Our robot greets visitors and touches things but never grasps. Its hand is the part that people will actually feel, so a bump must not hurt and no hard edge may come through.

The hand sits on the end of a carbon tube, 28 mm outside and 25 mm inside. Take the tube's end as datum: the hand's centre belongs 6 mm back along the tube from it. The elbow can push it sideways with 34 N, and 1 kg may hang from the hand. It has to survive indoor use and wiping, and may be replaced by cutting it off. There is nothing else near it. We need 100 a year and can afford one small, simple mould.

A ball has no edges and feels the same from every side, which suits a hand that only touches. I make it 58 mm across, of polyurethane foam with a closed skin that can be wiped.

With its centre 6 mm back from the tube's end, 23 mm of foam lies ahead of the tube on its axis, and nearly 14 mm at the nearest point of its hard rim. The tube sits about 31 mm deep in the ball. That gives some 2,700 mm² to glue, so a hanging 1 kg pulls on the bond with less than 0.004 MPa. The sideways 34 N bears on the tube's width times its depth, some 870 mm². That is about 0.04 MPa on average, and 0.11 MPa at the tube's end, because the push acts nearer to that end. Skinned polyurethane foam tears only at several times as much.

The mould sets the rest. It parts at the equator, where a sphere leaves both halves freely. A core forms the hole, which widens from 28.1 mm at its floor to 28.7 mm at its mouth, so the core draws out and the tube starts easily. Near the floor the hole still centres the tube. Foaming needs little pressure, so the mould can be small and simple.

CAD program (build123d, mm):

```python
"""Ball hand. z = 0 is the ball's centre, and z runs back along the tube, whose end is at z = -6."""

from build123d import *

TUBE_D = 28
BALL_D = 58
CUT = Mode.SUBTRACT


def outline(*corners):
    """A polygon; a corner's third number is its radius."""
    with BuildSketch() as sketch:
        points = [c[:2] for c in corners]
        clockwise = sum(a[0] * b[1] - a[1] * b[0] for a, b in zip(points, points[1:] + points[:1])) < 0
        Polygon(*(points[::-1] if clockwise else points), align=None)
        for x, y, radius in (c for c in corners if len(c) > 2):
            fillet(sketch.vertices().sort_by_distance((x, y, 0))[0], radius)
    return sketch.sketch


def turned(*corners, mode=Mode.ADD):
    """Revolves a section about z. A corner is (diameter, z), or (diameter, z, chamfer)."""
    with BuildSketch(Plane.XZ) as section:
        add(outline(*[(c[0] / 2, c[1]) for c in corners]))
        for d, z, length in (c for c in corners if len(c) > 2):
            chamfer(section.vertices().sort_by_distance((d / 2, z, 0))[0], length)
    revolve(section.sketch, Axis.Z, mode=mode)


BALL_SEAT = 6

with BuildPart() as part:
    Sphere(BALL_D / 2)
    turned((0, -BALL_SEAT), (TUBE_D + 0.1, -BALL_SEAT), (TUBE_D + 0.8, BALL_D / 2), (0, BALL_D / 2), mode=CUT)

result = part.part
```
